A cassette elevator's lift column has two guide rods in front and needs a third support behind them. It also carries the sensor that watches the tilting cradle. Datum: base plate's top, column's centre plane and the line through both rods' axes.

- The support holds the top block's rear at 243 mm, level with the rods' shoulders.
- M5 screws come up through the plate and M4 screws down through the top block. Each pair is 22 mm apart, 63.25 mm behind the rods.
- A motor reaches 57.7 mm behind the rods, and a moving crossbar passes 69 mm behind them.
- The sensor, 8 x 18 x 27 mm, has M3 holes at 21 and 40 mm height, in line with the other screws. Its upward beam lies 4 mm from its mounting face and must run 24.5 mm right of the centre plane.
- A push at loading tips the column rearward with 36 N·m.
- Yearly quantity: 200.

The support is a plain bar of aluminium 6061-T6, 41 x 9.5 x 243 mm, milled from 9.5 mm plate and anodised.

**Thickness.** Motor and crossbar leave 11.3 mm. The 9.5 mm plate stands 0.8 mm behind the motor and 1 mm in front of the crossbar, and still has 2.25 mm beside each M5 thread.

**Width.** The beam needs a mounting face 24.5 - 4 = 20.5 mm from the centre plane. I make the bar symmetrical, hence 41 mm.

**Height.** It must match the rods' 243 mm, or tightening the top block would bend the column.

**Strength.** If the bar alone propped the column against 36 N·m, it would carry 36 / 0.063 = 570 N. Over the 350 mm² left beside the M5 threads that is 1.6 MPa, so space sets the section, not load.

All threads are blind: two M5 in the foot, two M4 in the head and two M3 in the right edge for the sensor.

The model, in CadQuery:

```python
"""Spine.

The origin lies in the middle of the bar's foot, on the base plate's top and 63.25 mm behind the rods' axes; y points to the rear.
The heights in the constants count from 217 mm below the plate's top, which is SWING_TOP.
"""

import cadquery as cq

SIDES = (-1, 1)

PLATE = 9.5
PITCH = {2.5: 0.45, 3: 0.5, 4: 0.7, 5: 0.8, 6: 1, 8: 1.25, 12: 1.75}
SWING_Z = 207.5
SWING_TOP = SWING_Z + PLATE
SPINE_HALF = 20.5
SPINE_SCREWS = [(side * 11, 0) for side in SIDES]
HEAD_Z = 460
BEAM_BOX_Z = 247.5
BEAM_BOX_HOLES = 19
BEAM_SCREW_ZS = [BEAM_BOX_Z + side * BEAM_BOX_HOLES / 2 for side in SIDES]


def tapped(face, points, d, depth, further=3):
    """Blind threads; the tap drill goes some pitches further."""
    drill = d - PITCH[d]
    drill_depth = depth + further * PITCH[d]
    hole = (
        cq.Workplane("XZ")
        .polyline([
            (0, 0),
            (d / 2, 0),
            (d / 2, -depth),
            (drill / 2, -depth),
            (drill / 2, -drill_depth),
            (0, -drill_depth - 0.3 * drill),
        ])
        .close()
        .revolve(360, (0, 0, 0), (0, 1, 0))
        .val()
    )
    return face.pushPoints(points).eachpoint(lambda loc: hole.moved(loc), True)


height = HEAD_Z - SWING_TOP
bottom = cq.Workplane("XY").workplane(invert=True)
top = cq.Workplane("XY", origin=(0, 0, height))
right = cq.Workplane("YZ", origin=(SPINE_HALF, 0, 0))

spine = (
    cq.Workplane("XY")
    .box(2 * SPINE_HALF, PLATE, height, centered=(True, True, False))
    .cut(tapped(bottom, SPINE_SCREWS, 5, 12))
    .cut(tapped(top, SPINE_SCREWS, 4, 10))
    .cut(tapped(right, [(0, z - SWING_TOP) for z in BEAM_SCREW_ZS], 3, 6))
)

result = spine
```
